Tilting phone holder for an indoor rover. Datum: the tilt axis, phone upright.

- Phone: 140 x 72 x 8 mm, some up to 10 mm thick; 0.2 kg; rear camera up to 2.5 mm proud near the top. It slides in from above. Separate clips and a rubber band hold it.
- Its USB-C plug enters from below, 12 mm wide. The 2.4 mm lead leaves toward the right and must go up that side.
- Two stepper shafts on the axis, 5 mm with flats 3 mm across and 6 mm long, tips 73 mm apart. They are the only bearings; 0.034 N m each.
- Towers: inner faces 87 mm apart. Each has a bay 2 mm deep, open from 6.6 mm off the axis to the tower's edge, whose ends stop a 5 mm wide lug after 90 degrees. The bay runs from straight ahead, where the upright phone's screen faces, to straight up.
- Below: nothing may hang lower than 78 mm, plug included.
- The holder also ties the towers together. Five a year.

Balance comes first, because two small steppers move it. The phone's foot is 67 mm below the axis, so its centre is only 3 mm above.

It is a PETG tray, 84 x 136 mm with a 3 mm back, printed on that back. Two 3 mm ribs carry the phone up to 22 mm above the axis and then ramp away, leaving the camera free. A 16 mm gap in the ledge passes the plug.

The side walls are 5.5 mm thick. At the axis they grow into cheeks with flatted holes. A set screw in a trapped nut presses each shaft's flat, which removes play and keeps the towers from spreading. The roof over each nut is stepped, so it prints as straight bridges.

A lug on each cheek reaches 1.5 mm into its tower's bay. The lead lies in a groove of the right wall, turning in at 7.5 mm radius so that it hangs no lower than the plug.

The part in build123d (millimetres):

```python
"""Cradle. Clamped to both stepper shafts, it ties the towers' tops together."""

from build123d import *

STEP_SHAFT_D = 5
STEP_FLATS = 3
CRADLE_W, CRADLE_UP, CRADLE_DOWN, CRADLE_BACK, CRADLE_T = 84, 66, 70, 6.5, 3
CRADLE_WALL, CRADLE_FRONT, LEDGE_T, PORT_W = 5.5, 4, 3, 16
PHONE_L = 140
PHONE_T = 8
RIB_X, RIB_W, RIB_H, RIB_TOP, RIB_RAMP = 24, 3, 3, 22, 8  # the phone lies on two ribs, with room for its rear camera above them
PHONE_BACK = CRADLE_T + RIB_H - CRADLE_BACK
PHONE_FOOT = LEDGE_T - CRADLE_DOWN
CHEEK_X, CHEEK_L, CHEEK_TOP, GRIP_X, GRIP_NUT_Y = 43, 16, 10.5, 39.75, 4  # a set screw in a trapped nut on each shaft's flat
STOP_X = 45
STOP_W = 5
STOP_FOOT = 6.5
USB_BOOT_DROP = 6.2
LEAD_D, LEAD_GROOVE_TOP = 2.4, -24  # the phone's lead lies in a groove of the right wall
LEAD_X = (CRADLE_W - CRADLE_WALL) / 2
LEAD_BEND_R = 7.5  # the groove turns toward the plug, so that the lead hangs no lower than the plug
LEAD_BEND_X, LEAD_BEND_Z = LEAD_X - LEAD_BEND_R, PHONE_FOOT - USB_BOOT_DROP + LEAD_BEND_R
M3_CLEAR = 3.4
NUT_TRAP = (2.6, 5.7)  # for an ISO 4032 M3 nut
M3_NUT_H, BRIDGE_STEP = 2.4, 0.3
BOTTOM = (Align.CENTER, Align.CENTER, Align.MIN)
SIDES = (-1, 1)  # left, right
FORWARD = Rot(-90, 0, 0)  # z toward +y

play, side, inner, floor = 0.2, CRADLE_W / 2, CRADLE_W / 2 - CRADLE_WALL, CRADLE_T - CRADLE_BACK
ramp = GRIP_NUT_Y + M3_NUT_H - NUT_TRAP[0]
with BuildPart() as cradle:
    with Locations((0, -CRADLE_BACK, -CRADLE_DOWN)):
        Box(CRADLE_W, CRADLE_BACK + CRADLE_FRONT, CRADLE_UP + CRADLE_DOWN, align=(Align.CENTER, Align.MIN, Align.MIN))
    with Locations((0, floor, PHONE_FOOT)):
        Box(2 * inner, PHONE_T, PHONE_L, align=(Align.CENTER, Align.MIN, Align.MIN), mode=Mode.SUBTRACT)
        Box(PORT_W, PHONE_T, LEDGE_T, align=(Align.CENTER, Align.MIN, Align.MAX), mode=Mode.SUBTRACT)  # for the phone's plug
    with BuildSketch(*[Plane.YZ.offset(s * RIB_X) for s in SIDES]):
        Polygon((floor, PHONE_FOOT), (PHONE_BACK, PHONE_FOOT), (PHONE_BACK, RIB_TOP), (floor, RIB_TOP + RIB_RAMP), align=None)
    extrude(amount=RIB_W / 2, both=True)
    with BuildSketch():  # cheeks
        Polygon((inner, 0), (side, 0), (side, ramp), (CHEEK_X, ramp + CHEEK_X - side), (CHEEK_X, CHEEK_TOP), (inner, CHEEK_TOP), align=None)
        mirror(about=Plane.YZ)
    extrude(amount=CHEEK_L / 2, both=True)
    with BuildSketch():  # stop lugs
        Polygon((CHEEK_X, STOP_FOOT), (STOP_X, STOP_FOOT + STOP_X - CHEEK_X), (STOP_X, CHEEK_TOP), (CHEEK_X, CHEEK_TOP), align=None)
        mirror(about=Plane.YZ)
    extrude(amount=STOP_W / 2, both=True)
    with BuildSketch(Plane.YZ):  # 28BYJ-48 shaft, 5 mm with flats 3 mm across; the set screw draws the rear flat onto its seat
        Circle((STEP_SHAFT_D + play) / 2)
        with Locations((play / 2, 0)):
            Rectangle(STEP_FLATS + play, 2 * STEP_SHAFT_D, mode=Mode.INTERSECT)
        with Locations((ramp, 0)):
            Rectangle(*NUT_TRAP, align=(Align.MIN, Align.CENTER))
    extrude(amount=CHEEK_X, both=True, mode=Mode.SUBTRACT)
    with Locations(*[Pos(s * GRIP_X, 0, 0) * FORWARD for s in SIDES]):
        Cylinder(M3_CLEAR / 2, CHEEK_TOP, align=BOTTOM, mode=Mode.SUBTRACT)
        with Locations((0, 0, GRIP_NUT_Y + M3_NUT_H)):  # two steps, so that the roof over the nut prints as straight bridges
            Box(M3_CLEAR, NUT_TRAP[1], BRIDGE_STEP, align=BOTTOM, mode=Mode.SUBTRACT)
            Box(M3_CLEAR, M3_CLEAR, 2 * BRIDGE_STEP, align=BOTTOM, mode=Mode.SUBTRACT)
    with BuildSketch(Plane.XZ.offset(-CRADLE_FRONT)):  # groove for the phone's lead
        with Locations((LEAD_BEND_X, LEAD_BEND_Z)):
            Circle(LEAD_BEND_R + LEAD_D / 2)
            Circle(LEAD_BEND_R - LEAD_D / 2, mode=Mode.SUBTRACT)
            Rectangle(2 * LEAD_BEND_R, 2 * LEAD_BEND_R, align=(Align.MIN, Align.MAX), mode=Mode.INTERSECT)
        with Locations((LEAD_X, LEAD_BEND_Z)):
            Rectangle(LEAD_D, LEAD_GROOVE_TOP - LEAD_BEND_Z, align=(Align.CENTER, Align.MIN))
    extrude(amount=LEAD_D, mode=Mode.SUBTRACT)

result = cradle.part
```
